A desk globe stands on a round base, and this piece lies between the base and the desk.

- The base's underside is flat out to 146 mm diameter. Beyond that its edge rounds up to 150 mm.
- In the middle is a recess of 27 mm diameter with a clamping nut in it. The rod's end lies 1 mm inside the underside. A wrench must still reach the nut.
- The globe weighs 13 N, and a hand may add 100 N.
- The globe tips about the outer edge of whatever it stands on, so that edge should be as far out as possible.
- It must not scratch a polished desk.
- 10,000 a year, at little cost.

A soft sheet that can't mark varnish is all this needs, so I take felt, 1.5 mm thick. The disc is 146 mm across and covers the whole flat underside. That puts the tipping edge 73 mm from the centre; a smaller pad would bring it inward and make the globe easier to push over. A 27 mm hole matches the recess and leaves the nut free for a wrench.

Under 113 N the pressure is only about 7 kPa, so the load doesn't set the thickness. Both outlines are plain circles, and a steel-rule die cuts them from the roll.

CAD program (OpenSCAD, mm):

```openscad
// Felt pad. It reaches to the rim, so that the globe stands on the whole base, and leaves the nut free.

$fn = 256;

COUNTERBORE_D = 27;
FELT_D = 146;
FELT_T = 1.5;

linear_extrude(FELT_T)
    difference() {
        circle(d = FELT_D);
        circle(d = COUNTERBORE_D);
    }
```
